Everything above the base of a delivery robot stands on this level plate, which itself rests on four posts with M8 studs at (±135, ±160), in mm from the robot's middle. Two aluminium uprights, 80 × 20, stand on it at y = ±232 with M5 threads in their ends at x = ±10 and ±30, braced by gussets that need M5 screws at (±65, ±164) and (±65, ±200); a tub screwed down with M4 at (±150, ±110) and (0, ±60) covers it, leaving an outline of 457 × 489 with round corners, and a cable duct, 60 × 32 at this height, long side fore and aft, comes up at (0, 178). Shoves at the top and the payload press one upright down with up to 540 N; 2,000 a year.

The uprights stand outside the posts, so this plate is a bending part. I cut it from 6 mm 6061-T6 aluminium by laser; nothing needs folding, and the threads are tapped in a jig.

The loaded upright stands 72 mm beyond the near posts and tips the plate about them, so these two carry 540 × 392 / 320 = 662 N, or 331 N each, and the far two hold the plate down. Each near post is 70 mm outside the gusset's screws: 331 × 70 = 23.2 N m. The strip beyond the posts is 84 mm wide, less two 5 mm threads, which leaves 444 mm³ and 52 MPa. Fore and aft, 540 × 72 = 38.9 N m crosses the line of the posts, where slot and stud holes leave some 390 mm of plate: 2,340 mm³ and 17 MPa on average. The alloy yields near 275. Six millimetres also gives the M4 and M5 screws enough thread, so nothing needs a nut underneath.

The outline follows the tub's inside with bowed flanks and round corners, 456 × 488 mm. The duct's slot is 63 × 35 mm, which leaves about 1.5 mm all round. Stud holes of 8.4 mm set the plate on its posts, and 5.5 mm holes let the uprights find their place before their end screws are tightened.

The model, in CadQuery:

```python
"""Deck."""

import math
import cadquery as cq

CLEAR = {3: 3.4, 4: 4.5, 5: 5.5, 6: 6.6, 8: 9}  # clearance holes
WIDTH = 464
DUCT_Y = 178
DUCT_W = 34
DUCT_L = 62
DUCT_PLAY = 1
POST_X = 135
POST_Y = 160
STUD_HOLE = 8.4
COLUMN_D = 30
FACE_Y = 250
SKIN_T = 2
INNER_Y = FACE_Y - COLUMN_D
BODY_PLAN = (WIDTH / 2, FACE_Y - SKIN_T - 0.2, 158, 66)  # half width, half depth, half of the flat front, corner radius
DECK_T = 6
DECK_INSET = 4
TUB_WELLS = [(x, y) for x in (-150, 150) for y in (-110, 110)] + [(0, -60), (0, 60)]
CORE_D = 20
CORE_PITCH = 20
CORE_Y = INNER_Y + SKIN_T + CORE_D / 2
CORE_PORTS = [(k - 1.5) * CORE_PITCH for k in range(4)]
GUSSET_SCREWS = [(x, y) for x in (-65, 65) for y in (22, 58)]


def grid(size, centre=(0, 0)):
    """The four corners of a hole pattern."""
    return [(centre[0] + i * size[0] / 2, centre[1] + j * size[1] / 2) for i in (-1, 1) for j in (-1, 1)]


POSTS = grid((2 * POST_X, 2 * POST_Y))
CORE_ENDS = [(x, s * CORE_Y) for s in (-1, 1) for x in CORE_PORTS]


def plan(sizes, inset=0):
    """Outline of the tub: flat ends, round corners and bowed sides."""
    half_w, half_d, flat, r = sizes
    centre_y, bulge = half_d - r, half_w - flat - r
    turn = math.asin(2 * bulge * centre_y / (bulge**2 + centre_y**2))
    x, y, end = flat + (r - inset) * math.cos(turn), centre_y + (r - inset) * math.sin(turn), half_d - inset
    half_turn = (turn + math.pi / 2) / 2
    mid_x, mid_y = flat + (r - inset) * math.cos(half_turn), centre_y + (r - inset) * math.sin(half_turn)
    outline = cq.Workplane("XY").moveTo(-flat, -end)
    for s in (1, -1):
        outline = (
            outline.lineTo(s * flat, -s * end)
            .threePointArc((s * mid_x, -s * mid_y), (s * x, -s * y))
            .threePointArc((s * (half_w - inset), 0), (s * x, s * y))
            .threePointArc((s * mid_x, s * mid_y), (s * flat, s * end))
        )
    return outline.close()


def deck_taps():
    return [(4, p) for p in TUB_WELLS] + [(5, (s * x, s * (y - INNER_Y - SKIN_T))) for s in (1, -1) for x, y in GUSSET_SCREWS]


duct = (
    cq.Workplane("XY")
    .center(0, DUCT_Y)
    .slot2D(DUCT_L + DUCT_PLAY, DUCT_W + DUCT_PLAY, 90)
    .extrude(DECK_T)
)
deck = plan(BODY_PLAN, DECK_INSET).extrude(DECK_T).cut(duct)
for places, d in ((POSTS, STUD_HOLE), (CORE_ENDS, CLEAR[5])):
    deck = deck.faces(">Z").workplane(origin=(0, 0, 0)).pushPoints(places).hole(d)
for d, place in deck_taps():
    deck = deck.faces(">Z").workplane(origin=(0, 0, 0)).pushPoints([place]).hole(d)

result = deck
```
